The base station of a robot vacuum blows its air out through side vents. Design the last filter before them. It catches carbon dust from the blower's motor and quietens the outlet.

It sits in the mouth of a plastic spout. Measure from the ledge at the bottom of that mouth, x outward, y and z from the mouth's centre. The mouth is 57.4 × 37.4 with 2.7 corner radii and tapers slightly inward. The ledge is 0.8 wide. The spout's rim ends between x 8 and 10. Beyond it lies the vented wall of the housing, which is curved: its inner face is at x 11.5 at most and x 9.5 at one end of the mouth. The wall goes on after the filter: it slides down across the mouth, and its lower edge clears the spout's rim by only 0.4.

Air flows outward, warm and dry, in short bursts. 60,000 a year.

Air takes any gap round a filter, so this one must fill its mouth and touch the vented wall everywhere. Soft open-cell foam does that without a frame. The motor's brushes can throw sparks and plain polyurethane foam burns readily, so the sheet is a flame-retardant grade, UL 94 HF-1. It is cut from sheet on a steel-rule die, which costs little and leaves a clean edge.

The block is 58.4 × 38.4 mm, 0.5 mm larger than the mouth on every side, with 3.2 mm corners. The squeeze holds it in the mouth until the wall goes on, and seals its edge.

It is 12 mm thick. The room behind the wall varies from 9.5 to 11.5 mm because the wall is curved, so the foam is compressed by 0.5 to 2.5 mm and follows the curve. A block of 10 mm would leave a gap along most of it.

Before the wall is on, the foam stands 2 to 4 mm out of the spout, and the wall's lower edge would catch it on the way down. So the fitter first lays a plastic film 0.2 mm thick over the spout's top and the foam, and draws it out upward once the wall is down. It passes the gap of 0.4 mm at the rim. The film is a tool that is used again, so the model below is of the foam block alone.

The air pushes the foam away from the narrow ledge and onto the wall, which holds it, so it needs no glue. Pressure drop and noise have to be measured.

The part in FreeCAD (millimetres):

```python
"""Exhaust filter, drawn lying flat: the ledge is at z = 0 and z points outward, along the brief's x.
The program's x and y are the brief's y and z, from the mouth's centre.
Material: open-cell polyurethane foam, flame-retardant to UL 94 HF-1."""

import FreeCAD as App
import Part
from FreeCAD import Vector

EXHAUST_Y = (-23.5, 38.5)
EXHAUST_Z = (65, 107)
EXHAUST_FILTER_T = 12


def exhaust_outline(inset=0):
    """The spout's outside, 62 x 42, less an inset all round, centred on the mouth."""
    x = (EXHAUST_Y[1] - EXHAUST_Y[0]) / 2 - inset
    y = (EXHAUST_Z[1] - EXHAUST_Z[0]) / 2 - inset
    r = 5 - inset
    up = Vector(0, 0, 1)
    return Part.Face(Part.Wire([
        Part.makeLine(Vector(x, -y + r, 0), Vector(x, y - r, 0)),
        Part.makeCircle(r, Vector(x - r, y - r, 0), up, 0, 90),
        Part.makeLine(Vector(x - r, y, 0), Vector(-x + r, y, 0)),
        Part.makeCircle(r, Vector(-x + r, y - r, 0), up, 90, 180),
        Part.makeLine(Vector(-x, y - r, 0), Vector(-x, -y + r, 0)),
        Part.makeCircle(r, Vector(-x + r, -y + r, 0), up, 180, 270),
        Part.makeLine(Vector(-x + r, -y, 0), Vector(x - r, -y, 0)),
        Part.makeCircle(r, Vector(x - r, -y + r, 0), up, 270, 360),
    ]))


foam = exhaust_outline(1.8).extrude(Vector(0, 0, EXHAUST_FILTER_T))

result = foam
Part.show(result)
```
